Please design the floor of a benchtop oven. It stands on four 38 mm rubber feet (M6 screws) and carries 92 kg, trays included. Datum: cabinet front, centre and underside.

- Feet: 90 and 500 back, 185 each side.
- Deck that bears the chamber: upright webs 199 each side, flanges outwards; screws from below at 90, 310 and 530 back, 210 each side.
- Front panel's foot: M4 screws from below, 56 back, 140 each side.
- Control panel: rear face 2.4 back; screws 190 each side, 10 up.
- Cover: inside faces 227.8 each side, rear lips' inner face 557.6 back; screws 216 each side, 10 up.
- Cover's front toes: 11.4 wide, ending 24 back; screws from below 17 back, 219.7 each side. The cover's length varies a little.
- Screws not marked M4 or M6 are 4.2 mm tapping screws.

The wiring above needs cooling air from below and an earth point. The cover and front panel take their earth from the floor through their screws. We build 400 a year.

Deck, panels, cover and feet all screw to this floor, so it has to be flat, stiff at its edges and reachable from below. A tray of 2 mm DC01 does that: laser, four 16 mm flanges on the brake, powder coat.

With the floor's own 4.3 kg, each foot carries about 96.3 × 9.81 / 4 = 236 N. The deck's webs stand 14 mm outboard of the foot centres, still over the 38 mm feet, so the sheet between hardly bends.

The tray is 453.6 mm wide, which leaves the cover 1 mm a side to slide over it. The front and rear flanges also take the screws of the control panel and cover, in 3.3 mm pilots.

At the front corners the flanges are cut away to let the cover's toes in. Flat ears 17 mm wide remain under them, with 9 x 5 mm slots that take up the cover's variation in length.

The feet screw into clinched M6 nuts. Twelve slots of 36 x 4 mm admit air, and a 4 mm hole takes the earth stud. Mask the powder off round that hole, and underneath round the holes for the front panel's and toes' screws, whose heads carry the earth to panel and cover.

The part in CadQuery (millimetres):

```python
"""Base. z = 0 is the bench; the cabinet's underside, the brief's datum, is at z = 20."""

import cadquery as cq

BOTH = (-1, 1)
PILOT = 3.3
CLEAR = 5
CLINCH_M6 = 8.7
DEPTH = 560
WIDTH = 458
FOOT_H = 20
SKIN, SHEET, PANEL_T, PLAY = 1.2, 2, 3, 1  # the cover goes over the floor with this play a side
SIDE = WIDTH / 2
INNER = SIDE - SKIN - PLAY
FRONT_LIP = 15
BASE_H = 16
TOE_L, TOE_W = 24, FRONT_LIP - 3 * SKIN  # each front lip ends in a toe that stands on the base
RIM_X = 36
RIM_T = 11
SHELL_X = RIM_X + RIM_T
SPACER_H = 3
PANEL_X = SHELL_X - SPACER_H - PANEL_T
DECK_HALF = 200
CONTROL_W = WIDTH - 2 * FRONT_LIP - 3  # it comes out forward, between the lips

# Places in the floor are (x, y); places in the front and rear flanges are (y, z).
FEET = [(x, s * 185) for x in (90, 500) for s in BOTH]
BASE_EARTH = (130, 150)
DECK_SCREWS = [(x, s * (DECK_HALF + 10)) for x in (90, 310, 530) for s in BOTH]
PANEL_SCREWS = [(PANEL_X + 15, s * 140) for s in BOTH]
FRONT_SCREWS = [(s * 190, FOOT_H + 10) for s in BOTH]
TOE_SCREWS = [(TOE_L - 7, s * (SIDE - FRONT_LIP + TOE_W / 2)) for s in BOTH]
REAR_SCREWS = [(s * (SIDE - 13), FOOT_H + 10) for s in BOTH]


def channel(plane, width, height, t, length):
    """A U of sheet with these outside sizes, bent at an inside radius of t, centred on the plane."""
    x, r = width / 2, 2 * t
    return (
        cq.Workplane(plane)
        .moveTo(-x, height)
        .lineTo(-x, r)
        .tangentArcPoint((-x + r, 0), relative=False)
        .lineTo(x - r, 0)
        .tangentArcPoint((x, r), relative=False)
        .lineTo(x, height)
        .lineTo(x - t, height)
        .lineTo(x - t, r)
        .tangentArcPoint((x - r, t), relative=False)
        .lineTo(-x + r, t)
        .tangentArcPoint((-x + t, r), relative=False)
        .lineTo(-x + t, height)
        .close()
        .extrude(length / 2, both=True)
    )


def pan(length, width, height, t):
    """A tray with four flanges and relieved corners."""
    return channel("XZ", length, height, t, width - 4 * t - 1).union(
        channel("YZ", width, height, t, length - 4 * t - 1)
    )


def drills(plane, origin, places, d):
    """Cutters for holes through the sheet that lies at these places."""
    return cq.Workplane(plane, origin=origin).pushPoints(places).circle(d / 2).extrude(7, both=True)


floor = (0, 0, FOOT_H)

base = pan(DEPTH - 4 * SKIN, 2 * INNER, BASE_H, SHEET).translate((DEPTH / 2, 0, FOOT_H))
base = base.cut(
    cq.Workplane("XY", origin=floor)
    .pushPoints([(0, s * SIDE) for s in BOTH])
    .rect(2 * (TOE_L + 4), WIDTH - CONTROL_W)
    .extrude(BASE_H)
)
base = base.union(
    cq.Workplane("XY", origin=(TOE_SCREWS[0][0], 0, FOOT_H))
    .rect(17, 2 * INNER)
    .extrude(SHEET)  # flat ears under the cover's toes
)
base = base.cut(
    cq.Workplane("XY", origin=floor)
    .pushPoints(TOE_SCREWS)
    .slot2D(9, CLEAR)  # the slots take up the cover's variation in length
    .extrude(SHEET)
)
base = base.cut(
    cq.Workplane("XY", origin=(160, 0, FOOT_H))
    .rarray(1, 14, 1, 12)
    .slot2D(36, 4)  # air inlet
    .extrude(SHEET)
)
base = (
    base.cut(drills("XY", floor, FEET, CLINCH_M6))
    .cut(drills("XY", floor, DECK_SCREWS + PANEL_SCREWS, CLEAR + 0.5))
    .cut(drills("YZ", (SKIN, 0, 0), FRONT_SCREWS, PILOT))
    .cut(drills("YZ", (DEPTH, 0, 0), REAR_SCREWS, PILOT))
    .cut(drills("XY", floor, [BASE_EARTH], 4))
)

result = base
```
